A microscope's arm tips back 30° on this part, which itself rides on two linear carriages. Datum: the middle of the underside; x right, y rear, z up.

- Carriages below: M3 threads at x ±10, y ±20 and ±40. The drive nut's are at x 0, y -4.5 and 11.5.
- A spring's post, 3.5 mm, enters from below at x 40, y -12.5.
- Arm: 64 mm wide, on an 8 mm pin at y 20, z 21. Its flat foot, 13 mm below the pin, rests on this part, and its heel must meet it when tipped.
- Latch: an M10x1 plunger with an 11.5 mm thread, from the right at y 2.7, z 31.
- Gas spring: 350 N, on an M6 stud on the left at y -6.5, z 12. Its eye begins at x -48.

Arm and microscope weigh about 90 N. Build rate: 60 a year.

The arm needs a flat seat and a pivot with little play. A plate with two lugs, milled from one piece of aluminium, gives both; the pivot holes are reamed in line through the lugs. Bolted-on lugs would have to be aligned on every unit.

The plate is 88 x 90 mm. The arm's foot lies 13 mm below a pin at z 21, which makes the plate 8 mm thick. Its top is also the stop for the heel. The M3 heads are sunk 3.1 mm, so nothing stands up under the foot.

The lugs are 64.1 mm apart, which leaves the arm 0.05 mm on each side. They are 12 mm thick, enough for the plunger's 11.5 mm thread on the right and for the M6 stud on the left. The left one stays 4 mm clear of the gas spring's eye. If one lug took the spring's 350 N and the 90 N together, the pin would press it with 440 / (8 x 12) = 4.6 MPa.

CAD program (CadQuery, mm):

```python
"""Tilt base."""

from math import cos, radians, sin
import cadquery as cq

SIDES = (-1, 1)
CLEAR = {2: 2.4, 2.5: 2.9, 3: 3.4, 4: 4.5, 5: 5.5, 6: 6.6}
COUNTERBORE = {2: 4.1, 3: 6.2, 4: 7.6, 5: 9.5, 6: 11}
PRESSED = 0.02  # a bought pin or bush is pressed into a hole reamed this much under its size


def polar(radius, angle):
    return radius * cos(radians(angle)), radius * sin(radians(angle))


def both(half):
    return -half, half


SPRING_POST_D = 3.5
TRANSPORT_T = 8
TRANSPORT_HALF = 45
GUIDE_Y = 30
RUNNER_HOLES = [(x, y) for x in both(10) for y in both(10)]
FINE_SCREWS = [(0, y) for y in both(8)]
FINE_Y = 3.5
RETURN_POSTS = [(-32, -12.5), (40, -12.5)]  # fixed and moving end of the spring that takes up the screw's play
PIVOT_Y, PIVOT_H, PIVOT_D, TILT = 20, 13, 8, 30
ARM_HALF, LUG_T, INDEX_R = 32, 12, 20
LUG_Y, LUG_H, LUG_R = (-19, 33), 40, 8
STAY_FOOT = (-26.5, -9)


def shifted(points, by):
    return [(u + by[0], v + by[1]) for u, v in points]


RUNNER_SCREWS = [(x, s * GUIDE_Y + y) for s in SIDES for x, y in RUNNER_HOLES]
FINE_NUT_SCREWS = shifted(FINE_SCREWS, (0, FINE_Y))
INDEX_AT = polar(INDEX_R, 180 - TILT)

pivot, outer = (PIVOT_Y, TRANSPORT_T + PIVOT_H), ARM_HALF + LUG_T

plate = (
    cq.Workplane("XY")
    .box(2 * outer, 2 * TRANSPORT_HALF, TRANSPORT_T, centered=(True, True, False))
    .edges("|Z")
    .fillet(2)
)
lug = (
    cq.Workplane("XY", origin=(ARM_HALF + 0.05, LUG_Y[0], TRANSPORT_T))
    .box(LUG_T - 0.05, LUG_Y[1] - LUG_Y[0], LUG_H - TRANSPORT_T, centered=False)
    .edges("|X and >Z")
    .fillet(LUG_R)
)
base = plate.union(lug).union(lug.mirror("YZ"))

# pivot bore through both lugs, and the stay's M6 thread in the left one
left = cq.Workplane("YZ", origin=(-outer, 0, 0))
base = base.cut(left.pushPoints([pivot]).circle((PIVOT_D - PRESSED) / 2).extrude(2 * outer))
base = base.cut(
    cq.Workplane("YZ", origin=(-outer, 0, 0))
    .pushPoints(shifted([STAY_FOOT], pivot))
    .circle(6 / 2)
    .extrude(LUG_T)
)

# index hole in the right lug
base = base.cut(
    cq.Workplane("YZ", origin=(outer, 0, 0))
    .pushPoints(shifted([INDEX_AT], pivot))
    .circle(10 / 2)
    .extrude(-LUG_T)
)

# spring post; the drill runs on past the reamer
for d, depth in [(SPRING_POST_D, 6), (round(SPRING_POST_D - 0.2, 1), 7)]:
    base = base.cut(cq.Workplane("XY").pushPoints(RETURN_POSTS[1:]).circle(d / 2).extrude(depth))

# runner and fine nut screws
base = (
    base.copyWorkplane(cq.Workplane("XY", origin=(0, 0, TRANSPORT_T)))
    .pushPoints(RUNNER_SCREWS + FINE_NUT_SCREWS)
    .cboreHole(CLEAR[3], COUNTERBORE[3], 3.1, TRANSPORT_T)
)

result = base
```
